- Backbone of a robot's rear bumper. It carries the plastic cover and moves inward up to 9 mm when something is touched, at one end alone if need be.
- Datum: middle of the bumper; x across, z up.
- Cover: inside about 602 x 118 mm at the bar, with corners of about 21 mm radius. Its two packers take M5 screws at x ±250, z ±20.
- Guides: two fixed 10 mm pins at x ±160, z +28. Each has a 16 mm shoulder behind this part and a 16 mm clip in front, which ends the travel outward.
- Springs: two, centred at x ±100, z -6, each with four M5 screws on 16 x 24 mm.
- End stops: the pins' shoulders, and two fingers at x ±172 that reach from z -31 to -47.
- A proximity sensor reads metal at x 0, z -18. A cable bush needs an 18 mm hole at x 0, z +8.
- Worst push 530 N, at one corner of the cover, which bears on the very end of this part.
- Road spray. 50 a year.

Everything this bar meets lies in one plane, so it can be a flat plate, laser cut with all its holes. It has to be metal for the sensor, and aluminium keeps the moving mass low.

The plate is 594 x 114 mm with 20 mm corners, which leaves about 4 mm at the ends and 2 mm above and below inside the cover. At that height its lower edge reaches z -57, 10 mm past the stop fingers.

The worst push enters at the end, 137 mm outside a guide: 530 N x 137 mm = 73 Nm. At the guide's hole 103 mm of width is left, and 5 mm thickness gives 169 MPa, about 60% of the yield of 6061-T6.

The guide holes are 10.8 mm on 10 mm pins. One is a slot 14 mm long, so the bar can skew when one end yields alone without jamming between the pins.

CAD program (OpenSCAD, mm):

```openscad
// Rear bumper bar. y runs inward from the bumper's nose, so the plate lies at y 45 to 50.

$fn = 96;

REAR_BUMPER = [302, 124, 8, 30, 46, 50, 250];
BUMPER_BAR_T = 5;
GUIDE_X = 160;
GUIDE_Z = 28;
LOOP_X = 100;
LOOP_Z = -6;
LOOP_HOLES = [16, 24];
GUIDE_HOLE = 10.8;

sizes = REAR_BUMPER;
long = 594;
high = 114;
corner = 20;

function corners(w, h, at = [0, 0]) =
    [for (i = [-1, 1], j = [-1, 1]) at + [i * w / 2, j * h / 2]];

LOOP_SCREWS = [
    for (s = [-1, 1])
        each corners(LOOP_HOLES[0], LOOP_HOLES[1], [s * LOOP_X, LOOP_Z])
];

module rounded_rectangle(w, h, r) {
    offset(r = r)
        square([w - 2 * r, h - 2 * r], center = true);
}

module holes(d, spots = [[0, 0]]) {
    for (s = spots)
        translate(s)
            circle(d = d);
}

module bar() {
    // sketch in x and z, depth is -y
    rotate([90, 0, 0])
        translate([0, 0, -sizes[5]])
            linear_extrude(height = BUMPER_BAR_T)
                difference() {
                    rounded_rectangle(long, high, corner);

                    holes(5.5, concat(corners(2 * sizes[6], 40), LOOP_SCREWS));
                    holes(18, [[0, 8]]);

                    holes(GUIDE_HOLE, [[GUIDE_X, GUIDE_Z]]);
                    translate([-GUIDE_X, GUIDE_Z])
                        rounded_rectangle(14, GUIDE_HOLE, 5);
                }
}

bar();
```
